Toothed belts in a robot's forearm run on pulleys that are open at their outer end. A piece is needed there that keeps the belt on and holds the pulley on its shaft.

- Datum: the pulley's outer end face. Pulley 37 mm over its teeth, bore 14 mm.
- Belt: 9 mm wide; its back lies 40.4 mm across on the pulley.
- The shaft ends 1 mm below the datum, with an M4 thread. The M4 button-head screw has a 7.6 mm head, 2.2 mm high, and is tightened to about 500 N and locked with adhesive.
- A cover lies 5.8 mm beyond the datum and must not be touched.
- Dry room, up to 4,400 rpm.
- The belt is fitted before this piece.
- Four go into each robot: 1,200 a year.

Since the belt goes on first, the flange has to be a loose disc. It is 44 mm across and stands 1.8 mm above the back of the belt, so the belt can't climb over it.

One 4.5 mm hole takes the shaft's M4 screw, so the same disc also keeps the pulley from sliding off. At 1.5 mm thick it stands 3.7 mm out from the pulley with the screw head on, which leaves 2.1 mm to the cover. The disc bridges the 14 mm bore, where 500 N gives about 180 MPa at the hole's edge, below the 235 MPa yield of S235.

Laser cutting from sheet gives the whole shape. The edge is deburred because the belt rubs on it, and zinc plating keeps rust dust out of the teeth.

CAD program (build123d, mm):

```python
"""Pulley flange."""

from build123d import *

CLEAR = {3: 3.4, 4: 4.5, 5: 5.5, 6: 6.6, 8: 9, 10: 11, 12: 13.5, 16: 18}
PULLEY_FLANGE_D = 44
PULLEY_FLANGE_T = 1.5
outside = PULLEY_FLANGE_D
bore = CLEAR[4]
thickness = PULLEY_FLANGE_T
holes = ()

with BuildPart() as p:
    with BuildSketch():
        Circle(outside / 2)
        Circle(bore / 2, mode=Mode.SUBTRACT)
        for at in holes:
            with Locations(at):
                Circle(CLEAR[4] / 2, mode=Mode.SUBTRACT)
    extrude(amount=thickness)

result = p.part
```
